- At each side of a round robot base, front cover and rear shell meet in an upright seam. This part steadies both there. Two plates carry one each per side.
- Datum: robot axis and plate top; x outward, y to the back.
- Front cover: inner radius 248.7 mm, ending at y −2.5. It needs backing from inside.
- Rear shell: two level ribs, 16 and 32 mm up, slide on from behind. Each has a slot 2.4 mm wide, centred at x 246, open at y −2 and closed at y 13.
- Plate: M5 threads at x 233, y −18 and 4. Inside x 221 is a wheel opening.
- Load: half of a 200 N kick, shared by the two ribs.
- 6,000 a year; indoors.

The 2.4 mm slots suit a 2 mm sheet with 0.2 mm of play on each side, so the part is a plain steel angle, laser-cut, bent once and zinc plated.

Its outer face stands at x 247. The leg is 38 mm wide, from y −26 to 12. At the front edge the cover's curve comes within 0.4 mm of it, so a knock meets steel almost at once. At the back it fills the slots to within 1 mm of their ends.

The leg is 39 mm high. That carries its straight edge past the upper rib before the 3 mm corner rounding begins. With 100 N at a mean height of 24 mm, its root sees 100 × 24 / 25.3 = about 95 MPa, which DC01 bears without yielding.

The foot reaches 23 mm inward, to x 224, and stops short of the wheel opening. The part is symmetrical, so one shape serves both sides and both plates.

The model, in CadQuery:

```python
"""Flank stay. Stands on each plate at the robot's widest point: it backs the front cover, and the rear shell's slotted ribs slide on to it.

Drawn with the middle of its outer bottom edge at the origin and its foot towards -y.
In the robot that point stands at x 247, y -7 on the plate's top, and the foot points inward."""

import cadquery as cq

PASS = {3: 3.4, 4: 4.5, 5: 5.5, 6: 6.6, 10: 10.5}
FLANK_STAY = (38, 23, 39)
FLANK_SCREWS = (22, 14)
BRACKET_T = 2
SIDES = (-1, 1)

FLANK_HOLES = [(s * FLANK_SCREWS[0] / 2, -FLANK_SCREWS[1]) for s in SIDES]


def angle(t, width, foot, height):
    """A bent angle whose outer corner is the x axis: the foot points to -y, the leg stands up."""
    return (
        cq.Workplane("YZ")
        .moveTo(-foot, 0)
        .lineTo(-2 * t, 0)
        .tangentArcPoint((0, 2 * t), relative=False)
        .lineTo(0, height)
        .lineTo(-t, height)
        .lineTo(-t, 2 * t)
        .tangentArcPoint((-2 * t, t), relative=False)
        .lineTo(-foot, t)
        .close()
        .extrude(width / 2, both=True)
        .edges("(|Y and >Z) or (|Z and <Y)")
        .fillet(3)
    )


holes = cq.Workplane("XY").pushPoints(FLANK_HOLES).circle(PASS[5] / 2).extrude(BRACKET_T)
stay = angle(BRACKET_T, *FLANK_STAY).cut(holes)

result = stay
```
